Inside a robot's body four upright 30 mm square posts carry a 4 mm aluminium shelf with some light electronics, and each pair of posts needs one part that supports the shelf's edge. From the point midway between two posts, on their outer faces and level with the shelf's underside, the posts are centred 90 mm to either side and have an M5 thread 15 mm down, while the shelf has 4.5 mm holes 88 mm to either side and 13 mm out from the posts. Allow 50 N on each edge, since someone leaning on the body pushes on the shelf too; ten a year are needed.

The part joins a vertical face to a horizontal one, and standard angle does that without bending or welding. I saw 25 × 25 × 4 mm 6063-T6 angle to 210 mm, which ends flush with the posts' outer sides.

One leg hangs down the posts and has two 5.5 mm holes, 15 mm from the heel. The threads in the posts therefore set the shelf's height, and nothing has to be measured during assembly. The other leg points outward under the shelf. Its two holes are tapped M4 through the 4 mm wall, so the shelf is screwed down from above with no nuts below.

The load is small: 50 N at 13 mm is 0.65 N m. Even if only 40 mm of the leg's length took it, the stress would be about 6 MPa. The wall thickness is there for the threads.

The model, in FreeCAD:

```python
"""Shelf rail, drawn upside down. The origin is midway between the posts, on their outer faces and level with the shelf's underside; y runs outward and z runs down."""

import FreeCAD as App
import Part
from FreeCAD import Vector

POST = 30
POST_X = 90
POST_Y = 75
SHELF_Z = 580
RAIL = (25, 4, 210)
RAIL_SCREW_Z = 565
SHELF_SCREWS = (176, 206)
CLEAR = {3: 3.4, 4: 4.5, 5: 5.5, 6: 6.6, 8: 9}


def mirrored(points):
    return [*points, *[(-x, y) for x, y in points]]


def angle_section(leg, wall, x):
    points = [(0, 0), (leg, 0), (leg, wall), (wall, wall), (wall, leg), (0, leg), (0, 0)]
    return Part.Face(Part.makePolygon([Vector(x, y, z) for y, z in points]))


leg, wall, length = RAIL
rail = angle_section(leg, wall, -length / 2).extrude(Vector(length, 0, 0))

holes = []
for x, z in mirrored([(POST_X, SHELF_Z - RAIL_SCREW_Z)]):
    holes.append(Part.makeCylinder(CLEAR[5] / 2, wall, Vector(x, 0, z), Vector(0, 1, 0)))
for x, y in mirrored([(SHELF_SCREWS[0] / 2, SHELF_SCREWS[1] / 2 - POST_Y - POST / 2)]):
    holes.append(Part.makeCylinder(4 / 2, wall, Vector(x, y, 0)))

result = rail.cut(holes)
Part.show(result)
```
